Two hollow posts form the mast of an indoor robot, and this piece joins them to its frame. Take the centre line and the middle of the posts' depth as datum. The posts are 30 x 89 mm, centred 160 mm either side, each with four M6 threads in its foot on 18 x 70 mm. Below lie two frame flanges, from 106 to 136 mm off centre, each with M6 threads 123 mm off centre, 29.5 mm behind and 2.5 mm ahead of the datum. A push at the mast's top, limited by the robot tipping, brings up to 80 N m fore and aft from each post. A harness passes down the middle, within 95 mm of the centre and 24 mm of mid-depth, and more leads run down inside the posts. Covers leave 89 mm of depth. 300 a year.

The posts stand outboard of the flanges, so each post's moment reaches the frame by twisting the short piece between them. In a flat 88 x 6 mm section, 80 N m gives 80,000 / (0.32 x 88 x 36) = 79 MPa. With 4 mm it would be 178 MPa, past the 136 MPa at which S235 yields in shear, and the mast would sway more.

A flat plate is therefore enough. It is laser-cut in one go, 370 x 88 mm, which leaves 1 mm in the depth between the covers. All twelve screw holes are 6.6 mm for M6: four for the frame and four under each post.

The harness gets a 200 x 54 mm window with 12 mm corners. It ends 100 mm from the centre and so stays clear of the twisted part. Its bare cut edge, 3 mm from the harness, would chafe the leads, so a push-on rubber edging, 2 mm thick, lines it before they are laid. That leaves 196 x 50 mm, 1 mm clear of the harness fore and aft; the edging's lower lip must stay under 6 mm wide, where the flanges begin. The lined corners, of 10 mm radius, reach 1.4 mm into the corners of the harness's space, so the leads must be tied clear of them. Under each post a 25 x 56 mm slot lets its leads out between the screws. The post's walls stand flush with the slot's long sides and leave no room for edging, so these leads need a braided sleeve where they pass the cut edge. Powder coat finishes the plate. The edging is a bought strip for 6 mm plate, 490 mm long, pushed on after coating; the model shows the plate without it. Two things are asked of the harness's designer: ties that hold the leads 3 mm in from the corners of the harness's space, and braided sleeves that reach 20 mm past the plate above and below.

The model, in OpenSCAD:

```openscad
// Cross beam.

$fn = 96;

body_l = 830;
wall = 3;
upright_y = 320;
post_x = 160;
post_w = 30;
post_wall = 2.5;
port_dx = 9;
port_dy = 35;
beam_t = 6;
beam_w = 370;
beam_screw_ys = [338, 370];
top_screw_x = 123;
beam_window = [200, 54];                             // lined with a 2 mm push-on rubber edging
beam_window_r = 12;
clearance_m6 = 6.6;
nose_y = body_l / 2;
post_l = nose_y - upright_y - 2 * wall;
post_y = (nose_y + upright_y) / 2;
SIDES = [1, -1];                                     // right, left

// The corners of a hole pattern.
function grid(dx, dy, x = 0, y = 0) =
    [for (i = [-1, 1], j = [-1, 1]) [x + i * dx / 2, y + j * dy / 2]];

port_spots = grid(2 * port_dx, 2 * port_dy);
beam_screw_spots = [for (s = SIDES, y = beam_screw_ys) [s * top_screw_x, y]];

module rounded_rectangle(size, r) {
    offset(r = r)
        square([size[0] - 2 * r, size[1] - 2 * r], center = true);
}

// Upright slot, l long overall and w wide.
module slot(l, w) {
    hull()
        for (j = [-1, 1])
            translate([0, j * (l - w) / 2])
                circle(d = w);
}

module beam() {
    linear_extrude(height = beam_t)
        difference() {
            rounded_rectangle([beam_w, post_l - 1], 6);
            rounded_rectangle(beam_window, beam_window_r);
            for (p = beam_screw_spots)
                translate([p[0], p[1] - post_y])
                    circle(d = clearance_m6);
            for (s = SIDES)
                translate([s * post_x, 0]) {
                    for (p = port_spots)
                        translate(p)
                            circle(d = clearance_m6);
                    slot(56, post_w - 2 * post_wall);
                }
        }
}

beam();
```
